In six folding limbs of a drone a sliding piece, pushed by a coil spring, must press on a fixed cam and drive the limb against its stop at either end of travel. Measured from the hinge axis, four cams have a 3.45 mm crest and flats 1.6 mm away, two have 8.0 and 5.45 mm, and on a stop the flat stands 35 to 40 degrees off square to the slide; the piece passes a 3.3 mm wide window in a wall whose far face is at 7.0 mm (11.7 mm for the larger cams), into a channel at least 4.2 mm wide and 3.9 mm high where the spring's fixed end is at 21.8 mm (27.5 mm). Along the hinge axis the piece's end has room for 1.05 mm on one side of the spring's axis and 1.95 mm on the other, where it meets the cam; at the larger cams the two sides are swapped. The spring is 3.7 mm outside, 2.3 mm inside, 15.4 mm long when free and gives 8 N/mm; the limb is lowered onto the cam along the hinge axis, over a 0.4 mm bevel, and 360,000 pieces a year must slide without grease.

Dry sliding on plastic under some 30 N calls for acetal, which has low friction and wears slowly. One moulding serves both cam sizes; for the larger it is turned over, as its stem reaches 0.95 mm to one side of the spring's axis and 1.85 mm to the other.

The tip is a 1.5 mm radius, as wide as the 3.0 mm stem. On a small cam's flat it rests 2.3 mm from the axis. The stem is 5.5 mm long, so the collar then stands 0.75 mm clear of its wall and the whole spring force reaches the cam. Behind the 2 mm collar the spring is 12.0 mm long: 3.4 x 8 = 27 N, or 72 N mm on the limb before friction. With a coefficient of 0.2 on the flat and in the window, some 50 N mm is left. The limb's own 7 mm journals turn dry under the same 27 N: at a coefficient of 0.4 they take 38 N mm of it, at 0.52 all. PC-ABS on itself can come near that, so whether the limb is driven home must still be tried on moulded parts. If it stalls, a stiffer spring won't help, as the friction grows with it; limbs moulded in a grade with PTFE will.

The collar, 3.9 x 3.7 mm, can't pass the window, so the piece stays in when the limb is off. A 0.2 mm bevel on the tip helps it ride over the cam's edge during fitting.

A tapered spigot, 2.1 mm at its root, centres the spring. The gate is on the collar's side, clear of tip and stem.

The model, in CadQuery:

```python
"""Hinge plunger. The origin is at its tip, level with the spring's axis; x points away from the hinge axis, z lies along it."""

import cadquery as cq

PLAY = 0.2
TIP_R, STEM_L, STEM_H, COLLAR_L, COLLAR_W, COLLAR_HALF = 1.5, 5.5, 2.8, 2.0, 3.9, 1.85
TIP_BEVEL = 0.2
SPRING_D = 3.7
SPRING_WIRE = 0.7

corner_r = TIP_R - 0.01

stem = (
    cq.Workplane("XY", origin=(0, 0, COLLAR_HALF - STEM_H))
    .moveTo(STEM_L, -TIP_R)
    .lineTo(corner_r, -TIP_R)
    .tangentArcPoint((0, corner_r - TIP_R), relative=False)
    .lineTo(0, TIP_R - corner_r)
    .tangentArcPoint((corner_r, TIP_R), relative=False)
    .lineTo(STEM_L, TIP_R)
    .close()
    .extrude(STEM_H)
    .edges("%CIRCLE")
    .chamfer(TIP_BEVEL)
)

collar = cq.Workplane("XY", origin=(STEM_L, 0, 0)).box(
    COLLAR_L, COLLAR_W, 2 * COLLAR_HALF, centered=(False, True, True)
)

# centres the spring
boss = (
    cq.Workplane("YZ", origin=(STEM_L + COLLAR_L, 0, 0))
    .circle((SPRING_D - 2 * SPRING_WIRE - PLAY) / 2)
    .extrude(1.5, taper=12)
)

result = stem.union(collar).union(boss)
```
